This piece closes the outer side of a drive wheel: it hides the axle nut, keeps grass out and is what the customer sees. Dealers must be able to take it off and put it back.

Datum: the wheel's middle plane, outward positive. The rim's bore has a radius of 85.5 mm at the web, opening slightly to the rim's edge at 20 mm. The web lies from 0.5 to 4 mm and meets the rim in a radius of 1 mm. It has seven evenly spaced windows, 9 mm wide, from radius 80.8 to 84.8, with 10 mm free behind them.

Inside stand a 24 mm washer up to 6 mm, a 13 mm nut up to 15.2 and the shaft's tip, 8 mm thick, up to 16.5. Sun, hosing and kerb knocks are normal. 200,000 a year.

Seven latches through the web's windows hold the cap without screws. Each is 5.4 mm wide at the barb and 7 at its root, about 1.3 thick and 12.6 long, because slots on both sides run up into the cap's skirt. Its barb has to give way by 0.7 mm, a strain of 1.5 x 1.3 x 0.7 / 12.6² = 0.9%, which ASA stands repeatedly. The barb's holding face slopes, so a firm pull frees it.

ASA keeps its colour in the sun, and the cap is moulded in one shot with walls of mostly 2 mm. The face is dished, from 19.3 mm near the rim to 12 near the middle, and a raised button clears the shaft's tip by about 2 mm. Seven tapering ribs cross the dish and stiffen it. They are hollow behind as far as a radius of 70 mm, and the underside follows the dish at 2 mm, up to 1.4 higher than under the honeycomb. With a level underside there and hollows that end at 62, the wall would be 3.4 mm under the dish's raised edge and up to 4.7 under the ribs, which would show as sink marks. A strip 2 mm wide stays along the raised edge, as the wall of its step. Past their hollows the ribs stand no more than 1 mm proud and are solid: 3 mm thick with the wall, and 4.3 over their last 2 mm, where they end on that strip. A faint sink along these narrow crests remains possible.

The skirt stands on the web, which takes a push from outside. A honeycomb 0.3 mm deep decorates the segments along the rim, which lie at 18 mm.

CAD program (CadQuery, mm):

```python
"""Wheel cap."""

import math
import cadquery as cq

WALL = 3.5
SHUT_OFF, GATE_ROOM = 3.5, 0.3  # the lean of edges along which a mould's halves meet, and what a gate's face stands back for its stub
WHEEL_W = 40
RIBS = 7
RIB_TIP_R = 80
RIB_OFFSET = 4.5
CAP_R, CAP_WALL, CAP_BUTTON_R, CAP_RING_R = 85.3, 2, 12.5, 18
CAP_CELL, CELL_LAND, CELL_DEPTH = 4.8, 0.8, 0.3
LATCH_R, LATCH_W, LATCH_SLOT, BARB, LATCH_ROOT_Z = 84.7, 5, 3.2, 0.8, 13
WHEEL_WEB_Z = 0.5
WHEEL_BLEND = 1


def tan(degrees):
    return math.tan(math.radians(degrees))


def polar(r, degrees):
    return r * math.cos(math.radians(degrees)), r * math.sin(math.radians(degrees))


def inset_corners(corners, distance):
    """The corners of a clockwise outline with every side moved inward."""
    points, moved = [cq.Vector(*c) for c in corners], []
    for k, p in enumerate(points):
        a, b = (p - points[k - 1]).normalized(), (points[(k + 1) % len(points)] - p).normalized()
        shift = cq.Vector(a.y + b.y, -a.x - b.x) * (distance / (1 + a.dot(b)))
        moved.append((p + shift).toTuple()[:2])
    return moved


def block(x, y, length, width, root, tip, draft):
    """A rectangle drawn from height root to height tip, narrowing by its draft."""
    less = 2 * (tip - root) * tan(draft)
    return (
        cq.Workplane("XY", origin=(x, y, root))
        .rect(length, width)
        .workplane(offset=tip - root)
        .rect(length - less, width - less)
        .loft(ruled=True)
    )


def turned(profile):
    """A solid of revolution about z from (r, z) or (r, z, radius) corners."""
    sketch = cq.Sketch().polygon([p[:2] for p in profile + profile[:1]])
    for r, z, radius in [p for p in profile if len(p) == 3]:
        sketch = sketch.reset().vertices(cq.selectors.NearestToPointSelector((r, z, 0))).fillet(radius)
    return cq.Workplane("XZ").placeSketch(sketch.reset()).revolve(360, (0, 0, 0), (0, 1, 0))


def around(part, angles):
    """Copies of a part turned about z."""
    return cq.Workplane("XY").newObject([part.val().rotate(cq.Vector(0, 0, 0), cq.Vector(0, 0, 1), a) for a in angles])


def honeycomb(pitch, x0, x1, y0, y1):
    """The centres of a field of hexagonal cells."""
    rise = pitch * math.sqrt(3) / 2
    return [(x0 + pitch * (i + j % 2 / 2), y0 + rise * j) for j in range(int((y1 - y0) / rise) + 1) for i in range(int((x1 - x0) / pitch) + 1)]


def hexagon(x, y, flats):
    return [(x + dx, y + dy) for dx, dy in (polar(flats / math.sqrt(3), 30 + 60 * k) for k in range(6))]


def within(corners, x, y):
    sides = zip(corners, corners[1:] + corners[:1])
    return sum((a[1] > y) != (b[1] > y) and x < a[0] + (y - a[1]) * (b[0] - a[0]) / (b[1] - a[1]) for a, b in sides) % 2 == 1


def cap_rib(inset=0):
    """One tapering rib, pointing along +x, a little off the radius."""
    top, sections = WHEEL_W / 2 + 0.3 - inset, []
    for x, wide in ((12, 7), (RIB_TIP_R - 5 * inset, 1.8 + 1.25 * inset)):
        y, wide = -RIB_OFFSET * (1 - x / RIB_TIP_R), wide - 1.45 * inset
        corners = [(x, y - wide / 2, top), (x, y + wide / 2, top), (x + 2, y + wide / 2 + 5, 8), (x + 2, y - wide / 2 - 5, 8)]
        sections.append(cq.Wire.makePolygon([cq.Vector(*c) for c in corners], close=True))
    ridge = cq.Workplane(obj=cq.Solid.makeLoft(sections, True))
    return ridge.edges(">Z").filter(lambda e: e.Length() > 20).fillet(CAP_WALL / 2) if inset else ridge


face, pitch = WHEEL_W / 2, 360 / RIBS
ring, dish = face - 2, 12
rib_angles = [k * pitch for k in range(RIBS)]
latch_angles = [(k + 0.5) * pitch for k in range(RIBS)]
pinwheel = [polar(r, a - k * pitch) for k in range(RIBS) for r, a in ((80.6, 1.6), (79.5, -5.5), (70, -48))]
under = turned([(0, 0), (CAP_R - 1.7, 0), (CAP_R - CAP_WALL, ring - CAP_WALL, CAP_WALL / 2), (66, ring - CAP_WALL), (CAP_RING_R - 1.6, dish - CAP_WALL),
                (CAP_RING_R - 2.2, face - 1.8, CAP_WALL / 2), (0, face - 1)])
plateau = (
    cq.Workplane("XY", origin=(0, 0, 8))
    .polyline(pinwheel)
    .close()
    .extrude(face + 1 - 8)
    .intersect(turned([(0, 8), (84, 8), (84, ring + 1.5), (70, ring + 1.3), (CAP_RING_R, dish), (0, dish)]))
)
# it follows the plateau from below, one wall under its face and inside its edge
hollow = (
    cq.Workplane("XY", origin=(0, 0, 8))
    .polyline(inset_corners(pinwheel, CAP_WALL))
    .close()
    .workplane(offset=face - 8)
    .polyline(inset_corners(pinwheel, CAP_WALL + (face - 8) * tan(1)))
    .close()
    .loft(ruled=True)
    .intersect(turned([(CAP_RING_R, 8), (84, 8), (84, ring + 1.5 - CAP_WALL), (70, ring + 1.3 - CAP_WALL), (CAP_RING_R, dish - CAP_WALL)]))
)
cap = (
    turned([(0, WHEEL_WEB_Z + WALL), (CAP_R, WHEEL_WEB_Z + WALL, WHEEL_BLEND), (CAP_R - 0.25, ring), (66, ring), (CAP_RING_R + 0.6, dish - 0.2), (CAP_RING_R, face + 0.8, 0.8),
            (CAP_BUTTON_R + 1.8, face + 0.8), (CAP_BUTTON_R + 1.5, face), (CAP_BUTTON_R + 0.3, face), (CAP_BUTTON_R, face + 1.2, 0.6), (0, face + 1.5)])
    .union(plateau)
    .union(around(cap_rib(), rib_angles))
    .cut(under)
    .cut(hollow)
    .cut(around(cap_rib(CAP_WALL), rib_angles))
)

web, r = WHEEL_WEB_Z, LATCH_R
latch = (
    cq.Workplane("XZ")
    .polyline([(r - 1.3, web + WALL + 1), (r, web + WALL + 1), (r, web), (r + BARB, web - 0.65), (r + BARB, web - 1.1),
               (r - 0.4, web - 3.6), (r - 1.3, web - 3.6)])
    .close()
    .extrude(LATCH_W / 2 + 1, both=True)
)
cap = cap.union(around(latch, latch_angles))

# The way down the cap's skirt for the steel that forms a barb.
latch_relief = block(LATCH_R + 2, 0, 4 + 0.04, LATCH_W + LATCH_SLOT - 0.4 + 0.04, WHEEL_WEB_Z, WHEEL_W / 2, -0.6)
cap = cap.cut(around(latch_relief, latch_angles))

# A slot on each side frees every latch to bend over the skirt's height. The slots taper, so that the latch widens toward its root.
for side in (-1, 1):
    latch_slot = block(CAP_R, side * (LATCH_W + LATCH_SLOT) / 2, 8, LATCH_SLOT, WHEEL_WEB_Z - 4, LATCH_ROOT_Z, SHUT_OFF)
    cap = cap.cut(around(latch_slot, latch_angles))

cap = cap.cut(block(CAP_R - GATE_ROOM + 2, 0, 4, 30, WHEEL_WEB_Z + WALL, ring + 0.2, -0.6))  # a flat for the gate

cells = [(x, y) for x, y in honeycomb(CAP_CELL, -86.4, 86.4, -83.1, 84)
         if all(math.hypot(u, v) < CAP_R - 0.6 and not within(pinwheel, u * 0.99, v * 0.99) for u, v in hexagon(x, y, CAP_CELL - CELL_LAND))]
cell = (
    cq.Workplane("XY", origin=(0, 0, ring - CELL_DEPTH))
    .polyline(hexagon(0, 0, CAP_CELL - CELL_LAND))
    .close()
    .extrude(CELL_DEPTH + 0.2)
    .val()
)
cap = cap.cut(cq.Workplane("XY").pushPoints(cells).eachpoint(lambda loc: cell.moved(loc)))

result = cap
```
